Two folding tools share this spring, which must hold each one shut and open; 20,000 are needed a year, for cutlery that is washed often. Taking the midpoint between the pivots on the plate's face as datum, the pivots are at (±42.5, 0), M2 countersunk screws at (±3.8, 10) and 1.5 mm pins, standing 1.4 mm proud, at (±6.5, 11). A shut tool's cam lies at y 5.3; in mid swing its tail has a 6.3 mm radius, then a cam of 6.6 mm passes, and open it offers a notch from 2.4 to 6.2 mm outboard of the pivot with its floor at y 4.5, ending in a stop shoulder that can push inward with 405 N. Folding an open tool should take at least 300 N mm; 2.48 mm posts stand at (±37.3, 5.74), caps leave 2.74 mm of height, and the plate ends at y 13.

I need a lot of force from little movement, in a flat space. A 2.5 mm sheet of 420 stainless fits under the caps with 0.24 mm to spare. A broad middle takes screws and pins, and two arms, 2.8 mm wide, bend edgewise.

The arms are made leaning in by 0.7 mm at the pivot, so they always press. With the cams' lift I estimate 1.36 mm in all: 3 x 200,000 x 2.8 x 1.36 / (2 x 34.2²) is about 980 MPa, against a yield near 1300 at 44 to 50 HRC.

Each pad has a flat for the shut cam and a 58 degree ramp that drops into the notch and holds the tool open. An arch at y 7.9 clears the post. The end face is relieved below y 8.5, so the stop load runs nearer the arm's line.

The outline is laser cut, because such narrow arms suit a punch badly. Ramps, ends and arm roots are ground after hardening.

The model, in CadQuery:

```python
"""Spring. As made, with its arms free; fitted, the tangs bend them out by PRELOAD."""

from math import radians, tan
import cadquery as cq

PIVOT = 42.5  # from the middle to each pivot
STOP_X = 5.2
SPRING_SCREW = dict(d=2, pitch=0.4, length=5, head=3.8, height=1.2, socket=1.75, hole=2.1, well=4, sunk=0.2)  # ISO 14581 M2 x 5, T6
CAM_R = 0.7
SHOULDER = 6.2  # open stop: it meets the spring's end
SPRING_T, SPRING_EDGE, SPRING_BACK = 2.5, 0.2, 12.9
SCREW_X, SCREW_Y = 3.8, 10
DOWEL_D = 1.5
DOWEL_X = 6.5
DOWEL_Y = 11
DOWEL_DEPTH = 1.6
BOSS_X, BOSS_Y = 3.9, 7
ARM_ROOT, ARM_END, ARM_Y, END_SLOPE = 8.3, 33.8, 10.1, 24
STEP_X, STEP_Y = 35.8, 7.3
PAD_Y, KNEE, RAMP, ARCH_Y = 5.3, 2.3, 58, 7.9  # shut, a cam bears on the pad's flat; open, the other stands behind its ramp, which lets go even when washed dry; its foot is KNEE outboard of the pivot
BUTT_Y, BUTT_RELIEF = 8.5, 0.4  # the end is relieved below BUTT_Y, so that the shoulder bears nearer the arm's line
BUTT_PLAY = 0.08  # the ramp draws the shoulder on over this, so that an open tool has no play
PRELOAD = 0.7  # a free pad stands PRELOAD inside its fitted place
END_X, END_CORNER = PIVOT + SHOULDER - BUTT_PLAY, PIVOT + SPRING_BACK * tan(radians(END_SLOPE / 2))
ARM_MID, FREE = (ARM_Y + SPRING_BACK) / 2, PRELOAD / (PIVOT - ARM_ROOT)  # a free arm leans in by FREE radians
PAD = [(ARM_END, ARM_Y, 5), (STEP_X, STEP_Y, 0.9), (PIVOT - STOP_X, ARCH_Y, 1.3), (PIVOT + KNEE - (ARCH_Y - PAD_Y) / tan(radians(RAMP)), ARCH_Y, 1.3),
       (PIVOT + KNEE, PAD_Y, CAM_R), (END_X - BUTT_RELIEF, PAD_Y, 0.75), (END_X, BUTT_Y, 5),
       (END_X, SPRING_BACK - (END_X - END_CORNER) * tan(radians(END_SLOPE)), 0.5), (END_CORNER, SPRING_BACK, SPRING_BACK)]
FREE_PAD = [(x + FREE * (y - ARM_MID), y - FREE * (x - ARM_ROOT), r) for x, y, r in PAD]
ARM = [(BOSS_X, BOSS_Y, 8), (ARM_ROOT, ARM_Y, 4), *FREE_PAD, (ARM_ROOT, SPRING_BACK, 100)]
SPRING = [*ARM, *((-x, y, r) for x, y, r in reversed(ARM))]


def outline(corners):
    points = [(x, y) for x, y, r in corners]
    shape = cq.Sketch().polygon([*points, points[0]])
    for x, y, r in corners:
        if r:
            shape.reset().vertices(cq.selectors.NearestToPointSelector((x, y, 0))).fillet(r)
    return shape.reset()


def seat_depth(screw):
    """From the face down to the point of a countersunk head's cone."""
    return screw["sunk"] + screw["height"] + screw["d"] / 2


def screw_seat(screw):
    """The hole for a countersunk screw, down from z = 0: a well for the head's rim, the cone, the clearance."""
    r, well, depth = screw["hole"] / 2, screw["well"] / 2, seat_depth(screw)
    return (
        cq.Workplane("XZ")
        .polyline([(0, 0), (0, -screw["length"]), (r, -screw["length"]), (r, r - depth), (well, well - depth), (well, 0)])
        .close()
        .revolve(360, (0, 0, 0), (0, 1, 0))
    )


spring = (
    cq.Workplane("XY")
    .placeSketch(outline(SPRING))
    .extrude(SPRING_T)
    .faces("|Z")
    .edges()
    .fillet(SPRING_EDGE)
)
for x in (SCREW_X, -SCREW_X):
    spring = spring.cut(screw_seat(SPRING_SCREW).translate((x, SCREW_Y, SPRING_T)))

dowel_holes = (
    cq.Workplane("XY")
    .pushPoints([(DOWEL_X, DOWEL_Y), (-DOWEL_X, DOWEL_Y)])
    .circle(DOWEL_D / 2)
    .extrude(DOWEL_DEPTH)
)
spring = spring.cut(dowel_holes)

result = spring
```
